- Cross member under the rear of a cabinet's worktop. It carries a monitor's pedestal and a signal lamp.
- Datum: the cabinet's middle and its rear face, seen from the front. The worktop is 1.5 mm sheet lying on the beam.
- Ends: side rails 40 high, inner faces 478.5 from the middle.
- Pedestal: axis 92 left, 30 forward; four M5 bolts at ±52 and ±12. Two cables go down its axis through 34 mm grommets.
- Lamp: axis 382 left, 55 forward; three M4 screws on a 32 circle, one of them straight behind the axis; its lead goes straight down through a 12 mm hole.
- Cable strip, hung from below: two M4 screws, 140 and 190 left, 72 forward.
- Worktop's rear flange: M4 screws 145 and 435 to each side, 12 below the surface.
- Load: 100 N pushed against the monitor's top edge, 495 above the worktop.
- 60 a year.

A push on the monitor twists this beam more than it bends it, and the operator sees any twist as a shaking picture. A closed tube resists that best. I take S235, 80 x 40 x 3, sawn to 957 and welded between the side rails.

From the beam's axis the push has a lever of 516 mm: 100 N x 0.516 m = 52 N m. Even if one end took it all, the shear stress in the plain tube would be 52 000 / (2 x 77 x 37 x 3) = 3 MPa, and the monitor's top moves about 0.2 mm from the beam's twist.

The 80 mm depth comes from what is fixed to it. The holes lie between 18 and 72 from the rear face, and a 60 mm tube would miss the cable strip's screws.

The pedestal's M5 threads have almost four turns in the 3 mm top wall. The 34 and 12 mm holes pass through both walls, so the cables drop straight into the cabinet. The strip's threads are in the lower wall, the flange's in the rear one.

The model, in CadQuery:

```python
"""Rear beam. The origin is its centre, 41.5 ahead of the cabinet's rear face and 21.5 below the worktop's surface.

x looks right, y to the rear, z up. PEDESTAL_Y, LAMP_AT, UPPER_RISER and REAR_BEAM_Y count y from the cabinet's front, 940 ahead of its rear face.
"""

import cadquery as cq

SHEET = 1.5
WIDTH = 1000
DEPTH = 940
HALF = WIDTH / 2
TUBE_WALL = 3
LIGHT_TUBE = (20, 40)
UPPER_X = HALF - SHEET - LIGHT_TUBE[0] / 2
UPPER_HALF = UPPER_X - LIGHT_TUBE[0] / 2
REAR_BEAM = (80, 40)
REAR_BEAM_Y = DEPTH - SHEET - REAR_BEAM[0] / 2
DECK_SCREW_DROP = 12
DECK_SCREW_XS = [-435, -145, 145, 435]
LAMP_CABLE_HOLE = 12
PEDESTAL_X = -92
PEDESTAL_Y = 910
PEDESTAL_BORE = 34
PEDESTAL_BOLTS = [(-52, -12), (-52, 12), (52, -12), (52, 12)]
LAMP_AT = (-382, 885)
RISER_SCREWS = [(-25, 18), (25, 18)]
UPPER_RISER = (-165, 850)  # the cable strip's front face; its screws lie 18 behind it


def above(x, y):
    """A workplane at the beam's mid-height, centred on a place seen from above."""
    return cq.Workplane("XY", origin=(x, y - REAR_BEAM_Y, 0))


pedestal = above(PEDESTAL_X, PEDESTAL_Y)
lamp = above(*LAMP_AT)
riser = above(*UPPER_RISER)
deck_screw_z = REAR_BEAM[1] / 2 + SHEET - DECK_SCREW_DROP

bore = (
    cq.Workplane("XY")
    .box(2 * UPPER_HALF, REAR_BEAM[0] - 2 * TUBE_WALL, REAR_BEAM[1] - 2 * TUBE_WALL)
    .edges("|X")
    .fillet(1)
)
beam = (
    cq.Workplane("XY")
    .box(2 * UPPER_HALF, *REAR_BEAM)
    .edges("|X")
    .fillet(TUBE_WALL + 1)
    .cut(bore)
)

beam = (
    beam
    .cut(pedestal.pushPoints(PEDESTAL_BOLTS).circle(5 / 2).extrude(REAR_BEAM[1]))
    .cut(lamp.polarArray(32 / 2, 90, 360, 3).circle(4 / 2).extrude(REAR_BEAM[1]))
    .cut(riser.pushPoints(RISER_SCREWS).circle(4 / 2).extrude(-REAR_BEAM[1]))
    .cut(pedestal.circle(PEDESTAL_BORE / 2).extrude(REAR_BEAM[1], both=True))
    .cut(lamp.circle(LAMP_CABLE_HOLE / 2).extrude(REAR_BEAM[1], both=True))
    .cut(
        cq.Workplane("XZ")
        .pushPoints([(x, deck_screw_z) for x in DECK_SCREW_XS])
        .circle(4 / 2)
        .extrude(-REAR_BEAM[0])
    )
)

result = beam
```
